Needed: a seat for a glass mirror that turns a drone's level laser beam straight up to the ceiling.

- The mirror is 17 x 22 x 1 mm and reflects from its front. The 22 mm side lies across the beam.
- The beam leaves the scanner's axis at height 217. The mirror's back must pass through radius 59, height 218.
- The seat is held between two plates 23 mm apart. On each side, 2.2 mm self-tapping screws enter 5.3 mm deep at (radius 67, height 222.5) and (57, 212.5).
- The turned beam needs free air above the mirror, from radius 53 to 65.
- Loads are only the mirror's own weight in a 3 g landing.
- 100 a year, with no tooling.

A level beam turned straight up needs a face at exactly 45 degrees, so the block is built round that face. It is about 19 mm long and 23 mm wide, which leaves 0.5 to 1.4 mm round the glass.

The body behind the face is a slab 5 mm thick. Both screw holes lie on its middle line, so each 1.7 mm pilot has about 1.6 mm of nylon on either side. The pilots run right through, and the same two holes take the screws from both plates.

Behind the mirror's upper edge a 6 mm wall rises to height 233.5. It starts at radius 66, just outside the turned beam.

The section is the same across the full width. Printing in PA12 powder suits 100 a year, and the screws cut their own thread in it.

The model, in FreeCAD:

```python
"""Ceiling mirror block. x is the radius from the scanner's axis, y the height; z runs across the beam, from one plate to the other."""

import FreeCAD as App
import Part
from FreeCAD import Vector

TAPPING_PILOT = 1.7
MIRROR_W = 23
UP_BLOCK_SCREWS = [(67, 222.5), (57, 212.5)]
# A polygon through (x, y), or (x, y, radius) where the corner is rounded.
UP_BLOCK = [(72, 233.5, 1), (72, 224), (56, 208), (52.5, 211.5), (66, 225), (66, 233.5)]

points = [Vector(c[0], c[1], 0) for c in UP_BLOCK]
outline = Part.Face(Part.makePolygon(points + points[:1]))
block = outline.extrude(Vector(0, 0, MIRROR_W))

for x, y, radius in (c for c in UP_BLOCK if len(c) == 3):
    middle = Vector(x, y, MIRROR_W / 2)
    edges = [e for e in block.Edges if e.CenterOfMass.distanceToPoint(middle) < 1e-3]
    block = block.makeFillet(radius, edges)

for x, y in UP_BLOCK_SCREWS:
    block = block.cut(Part.makeCylinder(TAPPING_PILOT / 2, MIRROR_W + 2, Vector(x, y, -1)))

result = block
Part.show(result)
```
